To close a folded motor cover we need its rear wall. The cover measures 100 × 120 mm outside and 110 mm long, with 6 mm outer corners. Its front and top are one piece of 1.5 mm steel, which turns down at the back and ends 102 mm above the cover's underside. Your part meets that edge flush and is welded to it.

A rim and an end plate, both 96.6 mm wide, are welded inside the two ends. In the underside, leave the middle 64 mm open for air and drainage. A baffle 88 mm wide sits above that opening and must overlap the metal on each side.

The place is oily and damp, but isn't hosed. Output is 500 covers a year.

The neighbours settle the height and length: a wall 102 mm high and 110 mm long. I match the front piece with 1.5 mm DC01, so the two faces are flush and the butt weld joins equal thicknesses.

What remains is the foot. A plain wall would leave the underside open to the corner, and drips could splash up past the baffle. So the sheet turns in by 18 mm, which leaves the 64 mm opening and puts 12 mm of metal under the baffle's edge. The return also stiffens the wall's lower edge.

That makes one bend, with an outer radius of 6 mm and an inner one of 4.5. The blank is a plain laser-cut rectangle, and the part is a simple L that lies against the rim and end for welding. It is coated with the finished cover.

CAD program (FreeCAD, mm):

```python
"""Cover back. The origin is the middle of the cover's section, 60 above its underside; y points up, and z runs along the cover from the rim's end."""

import math

import FreeCAD as App
import Part
from FreeCAD import Vector

COVER_T = 1.5
PLATE_T = 5
BOX_L = 115
BOX_W = 100
BOX_H = 120
BOX_R = 6
SLEEVE_L = BOX_L - PLATE_T
RETURN_W = 18

# Each wall is turned in at its foot; the back is folded by itself and welded flush to the top's lip
side = BOX_W / 2
foot = -BOX_H / 2
lip = side - RETURN_W
top = BOX_H / 2 - RETURN_W
cx = side - BOX_R
cy = foot + BOX_R
inner_r = BOX_R - COVER_T
diagonal = Vector(math.sqrt(0.5), -math.sqrt(0.5), 0)
centre = Vector(cx, cy, 0)

outer_start = Vector(cx, foot, 0)
outer_end = Vector(side, cy, 0)
inner_start = Vector(side - COVER_T, cy, 0)
inner_end = Vector(cx, foot + COVER_T, 0)

profile = Part.Wire([
    Part.makeLine(Vector(lip, foot, 0), outer_start),
    Part.Arc(outer_start, centre + diagonal * BOX_R, outer_end).toShape(),
    Part.makeLine(outer_end, Vector(side, top, 0)),
    Part.makeLine(Vector(side, top, 0), Vector(side - COVER_T, top, 0)),
    Part.makeLine(Vector(side - COVER_T, top, 0), inner_start),
    Part.Arc(inner_start, centre + diagonal * inner_r, inner_end).toShape(),
    Part.makeLine(inner_end, Vector(lip, foot + COVER_T, 0)),
    Part.makeLine(Vector(lip, foot + COVER_T, 0), Vector(lip, foot, 0)),
])

result = Part.Face(profile).extrude(Vector(0, 0, SLEEVE_L))
Part.show(result)
```
